In a prosthetic ankle the shin slides 8 mm down into the foot and turns 20° each way; this is the part that slides. It ends on top in a standard pyramid: a dome of 26 mm radius and 42 mm base, which is the datum, and four faces undercut by 14°, 17.5 mm across at 19.5 mm up. The rest lies below the datum. A rubber spring is turned by a 32 mm square from 4.5 to 12.5 mm, under a pressed-on plate with a 38 mm bore. Lined bushes, 15 mm long, start at 23.5 mm (22 mm bore) and at 80.5 mm (20 mm bore). A rubber stop ring, 25 x 30 mm, has its top at 20.5 mm, and the housing's floor is at 105 mm. A 6 mm pin crosses at 65.5 mm, left to right, and limits the twist. Steps bring 1.77 kN and 217 N·m of forward bending, in damp surroundings. 1,500 a year.

The pyramid's neck is only 13.7 mm across, and set screws bite on its faces, so the whole shaft is 420 stainless steel at 46 HRC. Made in one piece, it has no joint in the most heavily bent place. It is turned, the square and pyramid are milled, and the journals are finished after hardening.

The bushes are 57 mm apart, so bending loads each with 217 / 0.057 = 3.8 kN, or about 13 MPa on the smaller. The journals are 22 and 20 mm, less 0.03 mm of play; the step lets the shaft pass the upper bush freely.

A bore of 14 mm, then 12 mm, takes out weight and stops 5 mm short of the pyramid's neck. Below the square, the stress is highest at the step under the upper bush, where 156 N·m is left: 156 N·m / 593 mm³ = 260 MPa. The hole for the cross pin runs left to right, along the neutral axis of forward bending. A 3 mm radius joins the shaft to the square's underside, which meets the stop ring after 8 mm. The radius spreads to 28 mm across, so over the last 0.4 mm it presses into the edge of the ring's 25 mm bore; the rubber gives way there.

CAD program (CadQuery, mm):

```python
"""Shock shaft. z points up from the floor under the foot; the datum, the dome's base, is at z = 169."""

import math
import cadquery as cq


def tan(degrees):
    return math.tan(math.radians(degrees))


RUN = 0.03
PRESS = 0.045
DRILL_POINT = tan(20)
DOME_R, DOME_D, DOME_RIM = 26, 42, 1.5
PYRAMID_TOP, PYRAMID_FLATS, PYRAMID_CORNERS, UNDERCUT = 19.5, 17.5, 21, 14
DOME_CENTRE = -math.sqrt(DOME_R ** 2 - (DOME_D / 2) ** 2)


def on_dome(d):
    return DOME_CENTRE + math.sqrt(DOME_R ** 2 - (d / 2) ** 2)


ROOT_Z, ROOT_R = on_dome(PYRAMID_CORNERS), 3        # each face runs into the dome with a radius
ROOT_HALF = PYRAMID_FLATS / 2 - (PYRAMID_TOP - ROOT_Z) * tan(UNDERCUT)

SQUARE = 32
SQUARE_CORNERS = 37
FOOT_DOME_Z = 169
BALL_Z = 138
BALL_HEIGHT = 37
RING_HEIGHT = 8
BALL_HIGH = BALL_Z + BALL_HEIGHT / 2
CELL_HIGH = BALL_HIGH + RING_HEIGHT
SHAFT_LOW, SHAFT_STEP, SHAFT_RAMP, SHAFT_ROOT, PLATE_BORE = 73, 122, 4, 3, 38
(WIDE_BORE, WIDE_BORE_TOP), (DEEP_BORE, DEEP_BORE_TOP) = (14, 142), (12, 170)
UPPER_BUSH = (22, 25)
LOWER_BUSH = (20, 23)
UPPER_JOURNAL, LOWER_JOURNAL = UPPER_BUSH[0] - RUN, LOWER_BUSH[0] - RUN
ROOT_D = UPPER_JOURNAL + 2 * SHAFT_ROOT
TWIST_Z, TWIST_D, TWIST_END = 103.5, 6, 19.5


def pyramid_cuts(dome_z, square_low, square_high):
    """What is milled off the four sides of a turned blank: the standard prosthetic pyramid's undercut faces, and the flats of its square."""
    side = (
        cq.Sketch()
        .polygon([(ROOT_HALF, ROOT_Z), (DOME_R, ROOT_Z), (DOME_R, PYRAMID_TOP),
                  (PYRAMID_FLATS / 2, PYRAMID_TOP), (ROOT_HALF, ROOT_Z)])
        .vertices("<X")
        .fillet(ROOT_R)
    )
    flank = cq.Workplane("YZ", origin=(0, 0, dome_z)).placeSketch(side).extrude(DOME_R, both=True)
    flat = (
        cq.Workplane("XY", origin=(0, (SQUARE / 2 + DOME_R) / 2, square_low))
        .box(2 * DOME_R, DOME_R - SQUARE / 2, square_high - square_low, centered=(True, True, False))
    )
    return [cut.rotate((0, 0, 0), (0, 0, 1), a) for a in range(0, 360, 90) for cut in (flank, flat)]


shaft = (
    cq.Workplane("XZ")
    .moveTo(LOWER_JOURNAL / 2 - 0.5, SHAFT_LOW)
    .lineTo(LOWER_JOURNAL / 2, SHAFT_LOW + 1)
    .lineTo(LOWER_JOURNAL / 2, SHAFT_STEP)
    .lineTo(UPPER_JOURNAL / 2, SHAFT_STEP + SHAFT_RAMP)
    .lineTo(UPPER_JOURNAL / 2, BALL_HIGH - SHAFT_ROOT)
    .tangentArcPoint((ROOT_D / 2, BALL_HIGH), relative=False)
    .lineTo(SQUARE_CORNERS / 2, BALL_HIGH)
    .lineTo(SQUARE_CORNERS / 2, CELL_HIGH)
    .lineTo((PLATE_BORE + PRESS) / 2, CELL_HIGH + 0.5)
    .lineTo((PLATE_BORE + PRESS) / 2, FOOT_DOME_Z - DOME_RIM)
    # rim, dome and pyramid
    .lineTo(DOME_D / 2, FOOT_DOME_Z - DOME_RIM)
    .lineTo(DOME_D / 2, FOOT_DOME_Z)
    .threePointArc((SQUARE / 2, FOOT_DOME_Z + on_dome(SQUARE)), (PYRAMID_CORNERS / 2, FOOT_DOME_Z + ROOT_Z))
    .lineTo(PYRAMID_CORNERS / 2, FOOT_DOME_Z + PYRAMID_TOP - 1)
    .lineTo(PYRAMID_CORNERS / 2 - 1, FOOT_DOME_Z + PYRAMID_TOP)
    .lineTo(0, FOOT_DOME_Z + PYRAMID_TOP)
    # bores
    .lineTo(0, DEEP_BORE_TOP + DEEP_BORE / 2 * DRILL_POINT)
    .lineTo(DEEP_BORE / 2, DEEP_BORE_TOP)
    .lineTo(DEEP_BORE / 2, WIDE_BORE_TOP + (WIDE_BORE - DEEP_BORE) / 2 * DRILL_POINT)
    .lineTo(WIDE_BORE / 2, WIDE_BORE_TOP)
    .lineTo(WIDE_BORE / 2, SHAFT_LOW)
    .close()
    .revolve(360, (0, 0, 0), (0, 1, 0))
)
for cut in pyramid_cuts(FOOT_DOME_Z, BALL_HIGH, CELL_HIGH):
    shaft = shaft.cut(cut)
shaft = shaft.cut(cq.Workplane("YZ", origin=(0, 0, TWIST_Z)).circle(TWIST_D / 2).extrude(TWIST_END, both=True))

result = shaft
```
